In a shaking water bath, a steel arm reaches down from the motor's hood into the tank through a slot in the hood's floor. Steam from water at up to 80 °C must not rise through that slot, so a loose shutter is to travel with the arm on top of the floor.

Datum: the middle of the slot.
- Slot: 41.8 mm long, fore and aft, and 5 mm wide.
- Arm: its leg, 18 mm long and 3 mm thick, is centred in the slot's width and moves 10.4 mm each way from the middle, up to 160 times a minute. It is put in from above. Its shoulders, 36 mm long overall, pass 2.3 mm above the floor.
- Free flat floor: 46 mm forward, 45 mm back, 4.5 mm to the left and 12.5 mm to the right.

The floor is polished stainless steel and can't be greased. The slot must stay covered at both ends of the stroke. We make 300 baths a year, each with one shutter.

A shutter that rubs on dry stainless steel up to 160 times a minute should be light and slippery. This one is acetal, cut flat from 2 mm sheet, and weighs about 2 g.

Its length follows from the stroke. Half the slot is 20.9 mm, the travel adds 10.4 mm and I want 2 mm of overlap at each end: 33.3 mm each way, or 66.6 mm in all. At the rear end of the stroke it reaches 43.7 mm back, inside the 45 mm of flat floor.

Across the slot it is 12 mm wide and off centre. To the left only 4.5 mm is free, so it extends 4 mm and overlaps the slot by 1.5 mm. To the right it overlaps by 5.5 mm.

The arm's leg passes through an opening of 18.3 x 3.3 mm. The 0.15 mm a side lets the shutter settle on the floor but leaves little gap for steam. Under the arm's shoulders 0.3 mm remains, so it can't lift off, nor is it pressed down.

CAD program (build123d, mm):

```python
"""Shutter. z = 0 is the top of the hood's floor, x points right and y back.

The origin is midway along the leg's left face: at mid-stroke, 1.5 mm left of the slot's middle.
"""

from build123d import *

PLATE = 3
THROW = 10.4
LEG_W = 18
ARM_SLOT, SHUTTER_T, SHUTTER_LAP = LEG_W + 2 * THROW + 3, 2, 2

with BuildPart() as shutter:  # rides on the hood's floor and keeps the arm's slot shut against steam all through the stroke
    with BuildSketch():
        with Locations((-2.5, 0)):
            RectangleRounded(12, ARM_SLOT + 2 * (THROW + SHUTTER_LAP), 1, align=(Align.MIN, Align.CENTER))
        with Locations((PLATE / 2, 0)):
            Rectangle(PLATE + 0.3, LEG_W + 0.3, mode=Mode.SUBTRACT)
    extrude(amount=SHUTTER_T)

result = shutter.part
```
